Design the front end of a flange-mounted servo motor: it bolts the motor to the machine and carries the front bearing. The machine's face is zero, and the motor lies behind it.

The machine has a bore for a 95 j6 pilot, 3 deep, and four M8 threads on Ø130 at 45°. The motor's housing begins at 10 with a Ø100 bore, and must be sealed there. Four M5 bolts, 51 sideways and 33 up or down, clamp it; their heads are Ø8.5 x 5 and must stay below the machine's face. The bearing, 25 x 47 x 12, lies from 14 to 26, slides axially, and has a wave washer in the 2 mm ahead of it. A 25 x 40 x 7 shaft seal starts at 3.5 and goes in from the front. Winding heads between Ø67 and Ø96 reach forward to 16 as far out as Ø84, then slope back to 19 at Ø93 and stay behind that further out.

The bearing bears 760 N radially, and the motor's torque peaks at 15 Nm. Coolant spray; 4,000 a year.

Pilot, bearing seat, seal seat and spigot must share one axis, while the rest is thin wall and ribs. A die casting in A380, turned from both sides, suits that at 4,000 a year.

The flange is 115 square and 10 thick. Between the pilot and the bearing's hub a dish only 3.5 thick is enough, with eight ribs to stiffen it. The back of the flange is cored out beside the spigot and in two pockets, so thick metal stays where the bolts clamp.

The bearing's seat is Ø47.02, so the outer ring can slide under the wave washer. The spigot is 6 long, ends level with the foremost winding heads at 16, and carries an O-ring in its middle. Its end is Ø93.7 inside, so only the heads' outer part lies behind it, 3 mm away; their slope passes its inner edge at 2.7 mm.

Counterbores of Ø9.5 x 6 sink the 5 mm bolt heads 1 mm below the face and leave 4 mm of metal under them. The mounting holes are cored and then drilled to Ø9.

CAD program (FreeCAD, mm):

```python
"""Front shield."""

import FreeCAD as App
import Part
from FreeCAD import Vector
from math import cos, radians, sin, tan

FRAME = 115
FLANGE_T, FLANGE_R = 10, 12
STOCK = 0.5  # on cast faces that are machined
DRAFT = 1.5
CORE_DRAFT = 3
ROOT_R = 0.6
LEAD_IN, LEAD_IN_L = 0.3, 0.8  # 20 degree lead-in of bores and spigots
SPIGOT_PLAY = 0.08  # off the spigot's diameter
GROOVE_W = 2
GROOVE_DEPTH = 1.15
CLEARANCE = {2.5: 2.9, 3: 3.4, 4: 4.5, 5: 5.5}  # ISO 273 medium
THROUGH = 120
PILOT_D, PILOT_H = 95, 3
MOUNT_PCD, MOUNT_D = 130, 9
RECESS_D, RECESS_FLOOR = 85, 9
HUB_D, HUB_FACE, HUB_STEP_D = 48, 2.5, 42
RIBS, RIB_W, RIB_END = 8, 2.8, 6
RECESS_HOLES, RECESS_HOLE_R, RECESS_HOLE_D, RECESS_HOLE_DEPTH = (105, 285), 31, 4, 1.5  # blind, between the ribs
TIE_Y, TIE_Z, TIE_SINK_D, TIE_SINK = 51, 33, 9.5, 6
TIE_HOLES = [(a * TIE_Y, b * TIE_Z) for a in (1, -1) for b in (1, -1)]
DISH_T, SPIGOT_L = 3.5, 6
CORE_GROOVE_D, POCKET_W, POCKET_REACH, POCKET_DEPTH = 108, 74, 53, 7.5  # in the back of the flange
SEAL_D, SEAL_W, SEAL_X, SEAL_STOP_D = 40, 7, 3.5, 30  # DIN 3760 lip seal 25 x 40 x 7
FRONT_BEARING, FRONT_BEARING_X = (25, 47, 12), 14  # 6005, floating
WAVE_GAP = 2  # fitted height of the wave washer
BORE_D = 100
Z_AXIS = Vector(0, 0, 1)


def outline(corners):
    """A closed wire through (point, corner radius), where radius 0 is a sharp corner."""
    runs = []
    for i, (point, radius) in enumerate(corners):
        if not radius:
            runs.append((point,))
            continue
        back = (corners[i - 1][0] - point).normalize()
        ahead = (corners[(i + 1) % len(corners)][0] - point).normalize()
        half = back.getAngle(ahead) / 2
        inward = (back + ahead).normalize()
        runs.append((point + back * (radius / tan(half)),
                     point + inward * (radius / sin(half) - radius),
                     point + ahead * (radius / tan(half))))
    edges = []
    for i, run in enumerate(runs):
        edges.append(Part.LineSegment(runs[i - 1][-1], run[0]).toShape())
        if len(run) == 3:
            edges.append(Part.Arc(*run).toShape())
    return Part.Wire(edges)


def section(corners):
    """A half section through (x, z) or (x, z, corner radius), to revolve about Z."""
    return Part.Face(outline([(Vector(c[0], 0, c[1]), c[2] if len(c) > 2 else 0) for c in corners]))


def turned(face):
    """A half section, revolved about Z."""
    return face.revolve(Vector(0, 0, 0), Z_AXIS, 360)


def beyond(path, side):
    """The section of all that a turning tool takes off on one side (+1 or -1 along Z) of its path."""
    return section([*path, (path[-1][0], side * 100), (path[0][0], side * 100)])


def ring(inside, outside, z0, z1):
    """The section of a plain ring, by its diameters."""
    return section([(inside / 2, z0), (outside / 2, z0), (outside / 2, z1), (inside / 2, z1)])


def seal_groove(d, z):
    """The section of an O-ring groove in a spigot of diameter d."""
    return ring(d - 2 * GROOVE_DEPTH, d + 1, z - GROOVE_W / 2, z + GROOVE_W / 2)


def spigot(d, tip, root):
    """The turned path over a spigot, from its end face to its root."""
    r, way = (d - SPIGOT_PLAY) / 2, 1 if root > tip else -1
    return [(r - LEAD_IN, tip), (r, tip + way * LEAD_IN_L), (r, root)]


def socket(d, mouth, floor, lead_in=(LEAD_IN, LEAD_IN_L)):
    """The turned path into a bore, from its mouth to its floor."""
    way = 1 if floor > mouth else -1
    return [(d / 2 + lead_in[0], mouth), (d / 2, mouth + way * lead_in[1]), (d / 2, floor)]


def pads(angles, r0, r1, width, corner, z0, z1, draft, blend=0):
    """Ribs, bosses or pockets at these angles: a rounded rectangle from r0 to r1 at z0, which narrows by the draft toward z1."""
    shrink = abs(z1 - z0) * tan(radians(draft))
    wires = []
    for z, less in ((z0, 0), (z1, shrink)):
        a, b, w = r0 + less, r1 - less, width / 2 - less
        wires.append(outline([(Vector(x, y, z), corner - less) for x, y in ((a, -w), (b, -w), (b, w), (a, w))]))
    pad = Part.makeLoft(wires, True, True)
    if blend:
        pad = pad.makeFillet(blend, [e for e in pad.Edges if abs(e.CenterOfMass.z - z0) < 1e-5])
    return [pad.rotated(Vector(0, 0, 0), Z_AXIS, a) for a in angles]


def polar(r, angle):
    return r * cos(radians(angle)), r * sin(radians(angle))


MOUNT_HOLES = [polar(MOUNT_PCD / 2, a) for a in (45, 135, 225, 315)]
FRONT_SEAT_FLOOR = FRONT_BEARING_X - WAVE_GAP
FRONT_HUB_END = FRONT_BEARING_X + FRONT_BEARING[2]
CORNER_REACH = 78  # past the corners of the flange
FRONT_SPIGOT = [(45.5, FLANGE_T + SPIGOT_L), *spigot(BORE_D, FLANGE_T + SPIGOT_L, FLANGE_T), (CORNER_REACH, FLANGE_T)]
FRONT_SEAT = [(29, FRONT_HUB_END), *socket(FRONT_BEARING[1] + 0.02, FRONT_HUB_END, FRONT_SEAT_FLOOR),
              (SEAL_STOP_D / 2, FRONT_SEAT_FLOOR), (SEAL_STOP_D / 2, SEAL_X + SEAL_W - 1), (13.5, SEAL_X + SEAL_W - 1)]
FRONT_FACE = [(41, -PILOT_H), (PILOT_D / 2 - 0.5, -PILOT_H), (PILOT_D / 2, 0.5 - PILOT_H), (PILOT_D / 2, 0), (CORNER_REACH, 0)]
SEAL_SEAT = [(HUB_D / 2 + 0.5, HUB_FACE), (HUB_STEP_D / 2, HUB_FACE), (HUB_STEP_D / 2, SEAL_X), (SEAL_D / 2 + 0.4, SEAL_X),
             (SEAL_D / 2, SEAL_X + 0.8), (SEAL_D / 2, SEAL_X + SEAL_W), (13.5, SEAL_X + SEAL_W)]


def cast_spigot(d, root, tip):
    """The outside of a spigot as cast, from its root to its tip."""
    return [(d / 2 + STOCK + 0.1, root), (d / 2 + STOCK - 0.1, tip)]


def core_groove(face, depth):
    """The section of the groove that thins a flange round its spigot, under the housing."""
    a, b, lean = cast_spigot(BORE_D, 0, 0)[0][0], CORE_GROOVE_D / 2, abs(depth) * tan(radians(CORE_DRAFT))
    return section([(a, face), (b, face), (b - lean, face + depth, 1), (a + lean, face + depth, 1)])


def touches(edge, shape):
    """Whether the middle of an edge lies on a shape."""
    middle = edge.valueAt((edge.FirstParameter + edge.LastParameter) / 2)
    return Part.Vertex(middle).distToShape(shape)[0] < 0.005


def front_shield_casting():
    back, dish = FLANGE_T + STOCK, RECESS_FLOOR + DISH_T

    # the seam of the turned cut lies between two ribs
    slope = turned(beyond([(20, HUB_FACE + 0.1), (45, RIB_END)], -1)).rotated(Vector(0, 0, 0), Z_AXIS, 180 / RIBS)
    ribs = [rib.cut(slope) for rib in pads([k * 360 / RIBS for k in range(RIBS)], 22, 44, RIB_W, 0.6,
                                           RECESS_FLOOR + 1, HUB_FACE, CORE_DRAFT)]

    inside = Part.makeCylinder(CORE_GROOVE_D / 2 - 1.5, FRAME, Vector(0, 0, -FRAME / 2))
    pockets = [pocket.cut(inside) for pocket in pads((90, 270), 30, POCKET_REACH, POCKET_W, 1.7,
                                                     back - POCKET_DEPTH + 1.5, back, -CORE_DRAFT, ROOT_R)]
    pockets = turned(core_groove(back, -POCKET_DEPTH)).multiFuse(pockets).removeSplitter()

    flange = pads((0,), -FRAME / 2, FRAME / 2, FRAME, FLANGE_R, back, -STOCK, DRAFT)[0]
    flange = flange.cut(Part.makeCylinder(45, THROUGH, Vector(0, 0, -THROUGH / 2)))
    body = turned(section([
        (SEAL_D / 2 - STOCK, HUB_FACE - STOCK), (HUB_D / 2 - 0.3, HUB_FACE - STOCK), (HUB_D / 2 + 0.2, RECESS_FLOOR, 1.5),
        (RECESS_D / 2 - 0.6, RECESS_FLOOR, 3), (RECESS_D / 2, -PILOT_H - STOCK), (47.9, -PILOT_H - STOCK), (48, -STOCK, ROOT_R), (BORE_D / 2, -STOCK),
        *cast_spigot(BORE_D, back, back + SPIGOT_L), (46.9, back + SPIGOT_L), (46.6, dish, 1.5), (28, dish, 2),
        (27.4, FRONT_HUB_END + STOCK), (23.2, FRONT_HUB_END + STOCK), (22.5, FRONT_SEAT_FLOOR + STOCK, 1),
        (14.6, FRONT_SEAT_FLOOR + STOCK), (14.4, SEAL_X + SEAL_W - STOCK), (19.1, SEAL_X + SEAL_W - STOCK, 1)]))
    body = flange.fuse(body).removeSplitter()

    # blend the ribs into the dish, the hub and the rim
    casting = body.multiFuse(ribs)
    all_ribs = Part.makeCompound(ribs)
    roots = [e for e in casting.Edges if not e.Degenerated and touches(e, all_ribs) and touches(e, body)]
    casting = casting.makeFillet(ROOT_R, roots)

    casting = casting.cut(pockets)
    for x, y in MOUNT_HOLES:  # cored holes
        casting = casting.cut(Part.makeCone(4.3, 3.8, FLANGE_T + 2 * STOCK, Vector(x, y, -STOCK)))
    for x, y in TIE_HOLES:
        casting = casting.cut(Part.makeCone(4.2, 3.8, TIE_SINK, Vector(x, y, -STOCK)))
    return casting


shield = front_shield_casting()
for path, side in ((FRONT_SPIGOT, 1), (FRONT_SEAT, 1), (FRONT_FACE, -1), (SEAL_SEAT, -1)):
    shield = shield.cut(turned(beyond(path, side)))
shield = shield.cut(turned(seal_groove(BORE_D, FLANGE_T + SPIGOT_L / 2)))
for x, y in MOUNT_HOLES:
    shield = shield.cut(Part.makeCylinder(MOUNT_D / 2, THROUGH, Vector(x, y, -THROUGH / 2)))
for x, y in TIE_HOLES:
    shield = shield.cut(Part.makeCylinder(CLEARANCE[5] / 2, THROUGH, Vector(x, y, -THROUGH / 2)))
    shield = shield.cut(Part.makeCylinder(TIE_SINK_D / 2, 2 * TIE_SINK, Vector(x, y, -TIE_SINK)))
for a in RECESS_HOLES:
    x, y = polar(RECESS_HOLE_R, a)
    shield = shield.cut(Part.makeCylinder(RECESS_HOLE_D / 2, 2 * RECESS_HOLE_DEPTH, Vector(x, y, RECESS_FLOOR - RECESS_HOLE_DEPTH)))

result = shield
Part.show(result)
```
